This skin closes the right side of a pavement delivery robot; we need 60 a year. Datum: floor under the middle axle, x forward, y left, z up. Points are x/z.

The rim lies at y = -140 and continues the roof, nose and tail through 230/189, 60/198, -50/202, -130/209, -195/227, -250/256, -284/291, -298/335, -300/400, -300/460, -299/512, -288/554, -262/591, -230/620, -190/641, -135/651, 0/646, 160/632, 300/616, 368/600, 408/567, 440/488, 459/380, 458/270, 442/211, 404/185, 340/182.

M4 screws with 7.6 mm heads pass inward at -200/594, -254/304, -18/220, 230/208, 336/580 and 421/262. Range sensors for 20 mm holes sit at -197/334, 81/324 and 359/314, a 16 mm camera at 81/456, a 16 mm whip spigot, along y, at -221/533. Seven 40 x 5 lights behind the skin run from 0/564 to 316/496.

Tyres turn at y = -250; leave 25 mm. Expect rain and knocks.

A large, shallow dish at 60 a year suits vacuum forming: one tool, 4 mm ABS sheet, then routing and paint. Forming stretches the sheet's area by about a fifth, so 4 mm leaves about 3.3 mm on average, and less at the corners, for the 3 mm wall that I model; 3 mm sheet would leave only 2.5 mm. An injection mould of this size would not pay back.

The shape has to leave the tool. From the rim the wall slopes inward as a broad bevel, aimed at y = -212, and even along the bottom it keeps about 4 degrees of draft (5 mm in 72). A 7 mm radius joins it to the face.

A flat face would drum and show every ripple, so I crown it to a 1,600 mm radius and break it with two shallow creases. Its widest point is y = -218, which leaves 32 mm to the tyres.

One tapered opening shows all seven lights, so a single pane can cover them from inside. The screw holes are 9 mm, so that heads and driver pass through to seats further in. Sensor and camera holes are drilled square to the local surface; the whip's 16.5 mm hole runs along y.

The model, in build123d:

```python
"""Right shell."""

import math
from functools import cache
from itertools import accumulate
from build123d import *

WALL, BAND, BEVEL_Y, BEVEL_R = 3, 140, 212, 7  # tail, lid and nose form a band between the side shells
BODY_ROWS = [  # (x, z) round the side view: at the seam, on the middle line, and where the bevel aims at BEVEL_Y
    ((230, 189), (230, 189), (230, 194)), ((60, 198), (60, 198), (60, 203)), ((-50, 202), (-50, 201), (-45, 208)),
    ((-130, 209), (-131, 206), (-120, 219)), ((-195, 227), (-197, 222), (-172, 243)), ((-250, 256), (-255, 249), (-210, 275)),
    ((-284, 291), (-293, 285), (-229, 310)), ((-298, 335), (-308, 334), (-235, 350)), ((-300, 400), (-321, 400), (-235, 400)),
    ((-300, 460), (-349, 462), (-230, 450)), ((-299, 512), (-366, 521), (-220, 488)), ((-288, 554), (-356, 573), (-207, 517)),
    ((-262, 591), (-323, 614), (-190, 542)), ((-230, 620), (-273, 641), (-170, 564)), ((-190, 641), (-211, 654), (-145, 585)),
    ((-135, 651), (-139, 658), (-105, 606)), ((0, 646), (0, 652), (5, 625)), ((160, 632), (160, 637), (160, 617)),
    ((300, 616), (301, 621), (290, 600)), ((368, 600), (371, 605), (347, 580)), ((408, 567), (414, 571), (381, 546)),
    ((440, 488), (449, 490), (411, 477)), ((459, 380), (469, 381), (431, 378)), ((458, 270), (467, 269), (430, 278)),
    ((442, 211), (447, 208), (415, 226)), ((404, 185), (405, 183), (385, 197)), ((340, 182), (340, 182), (335, 189))]
CROWN_R, CROWN_X, CROWN_Y, CROWN_Z = 1600, 130, 218, 370  # the side's crown and its widest point
CREASES = [((-81, 525), (324, 410), 80), ((-127, 308), (329, 277), -100)]  # two points of each, and how far the crown beyond it shifts
WINDOW = [(-99, 555, 11), (-93, 587, 22), (62, 586, 900), (217, 568, 900), (350, 541, 42), (378, 482, 150), (386, 419, 17), (103, 501, 900)]  # x, z, corner radius
SHELL_SCREWS = [(-200, 594), (-254, 304), (-18, 220), (230, 208), (336, 580), (421, 262)]
SHELL_HOLE = 9
SIDE_SONARS, SIDE_EYE = [(-197, 334), (81, 324), (359, 314)], (81, 456)
SONAR_D = 20
EYE_D = 16
WHIP_AT = (-221, 533)
BOSS_SPIGOT = 16


def rod(d, z0, z1, places=((0, 0),), mode=Mode.ADD, on=Plane.XY):
    with Locations(*[on.location * Pos(x, y, (z0 + z1) / 2) for x, y in places]):
        Cylinder(d / 2, abs(z1 - z0), mode=mode)


def bore(d, z0, z1, places=((0, 0),), on=Plane.XY):
    rod(d, z0, z1, places, Mode.SUBTRACT, on)


def outline(corners):
    """A flat face through (x, y) or (x, y, corner radius)."""
    turning = sum(a[0] * b[1] - a[1] * b[0] for a, b in zip(corners, corners[1:] + corners[:1]))
    with BuildSketch() as flat:
        Polygon(*[c[:2] for c in (corners if turning > 0 else corners[::-1])], align=None)
        for x, y, radius in (c for c in corners if len(c) == 3):
            fillet(flat.vertices().sort_by_distance((x, y, 0))[0], radius)
    return flat.sketch


def raised(sketch, z0, z1, mode=Mode.ADD, on=Plane.XY):
    extrude(on.offset(z0).location * sketch, amount=z1 - z0, dir=on.z_dir, mode=mode)


def facing(origin, normal, toward=(0, 0, 1)):
    """A plane with that normal whose x points as nearly as it can along `toward`."""
    normal, toward = Vector(normal).normalized(), Vector(toward)
    return Plane(Vector(origin), x_dir=toward - normal * toward.dot(normal), z_dir=normal)


SIDE_VIEW = Plane.XZ  # sketches in (x, z); its normal points to the right-hand side
KNOTS = [0, *accumulate(math.dist(a[0], b[0]) for a, b in zip(BODY_ROWS, BODY_ROWS[1:] + BODY_ROWS[:1]))]
FINE_KNOTS = [a + (b - a) * k / 2 for a, b in zip(KNOTS, KNOTS[1:]) for k in range(2)] + KNOTS[-1:]


def ring(points, knots=KNOTS):
    return Edge.make_spline([Vector(p) for p in points], periodic=True, parameters=knots)


def hoop(points_at, y, inset):
    """The section at y of the surface that lies `inset` under the one through points_at(y)."""
    edge = ring(points_at(y))
    if not inset:
        return Wire([edge])
    here, beside, moved = edge.geom_adaptor(), ring(points_at(y + 0.01)).geom_adaptor(), []
    for u in FINE_KNOTS[:-1]:
        point = Vector(here.Value(u))
        along = (Vector(here.Value(u + 0.01)) - point).normalized()
        inward = Vector(along.Z, 0, -along.X)
        moved.append(point + inward * inset * math.hypot(1, (Vector(beside.Value(u)) - point).dot(inward) / 0.01))
    return Wire([ring(moved, FINE_KNOTS)])


def bevel_points(y):
    f = (y - BAND) / (BEVEL_Y - BAND)
    return [(seam[0] + (aim[0] - seam[0]) * f, y, seam[1] + (aim[1] - seam[1]) * f) for seam, _, aim in BODY_ROWS]


@cache
def crowns():
    """Centre and radius of the left side's three fields: between, above and below the creases."""
    middle = Vector(CROWN_X, CROWN_Y - CROWN_R, CROWN_Z)
    balls = [(middle, CROWN_R)]
    for a, b, shift in CREASES:
        centre = middle + Vector(b[1] - a[1], 0, a[0] - b[0]).normalized() * shift
        on_crease = Vector(a[0], middle.Y + math.sqrt(CROWN_R**2 - math.dist(a, (CROWN_X, CROWN_Z)) ** 2), a[1])
        balls.append((centre, (on_crease - centre).length))
    return balls


def crown_ball(field, inset):
    centre, radius = crowns()[field]
    return Solid.make_sphere(radius - inset, Plane(centre, x_dir=(0, -1, 0), z_dir=(0, 0, 1)))


def side_spot(x, z, side=1, inset=0, toward=(1, 0, 0)):
    """The plane that touches a side shell at (x, z)."""
    y, centre = min(((c.Y + math.sqrt((r - inset) ** 2 - (x - c.X) ** 2 - (z - c.Z) ** 2), c) for c, r in crowns()), key=lambda hit: hit[0])
    return facing((x, side * y, z), (x - centre.X, side * (y - centre.Y), z - centre.Z), toward)


@cache
def side_body(inset=0, start=BAND):
    with BuildPart() as side:
        add(Solid.make_loft([hoop(bevel_points, y, inset) for y in (start, CROWN_Y + 2)], ruled=True))
        for field in range(3):
            add(crown_ball(field, inset), mode=Mode.INTERSECT)
        fillet([e for f in side.faces().filter_by(GeomType.BSPLINE) for e in f.edges() if min((e @ 0).Y, (e @ 1).Y) > start + 1], BEVEL_R - inset)
    return side.part


SHELL_BORES = [(p, SONAR_D) for p in SIDE_SONARS] + [(SIDE_EYE, EYE_D + 0.5)]


@cache
def plain_shell():
    with BuildPart() as shell:
        add(side_body())
        add(side_body(WALL, BAND - 1), mode=Mode.SUBTRACT)
        with BuildPart(mode=Mode.SUBTRACT):
            raised(outline(WINDOW), -CROWN_Y, -BAND - 5, on=SIDE_VIEW)
            rod(SHELL_HOLE, -CROWN_Y, -BAND - 5, SHELL_SCREWS, on=SIDE_VIEW)
            for spot, d in SHELL_BORES:
                rod(d, -WALL - 2, 2, on=side_spot(*spot))
    return shell.part


with BuildPart() as shell:
    mirror(plain_shell(), Plane.XZ)
    bore(BOSS_SPIGOT + 0.5, BAND + 5, CROWN_Y, [WHIP_AT], SIDE_VIEW)

result = shell.part
```
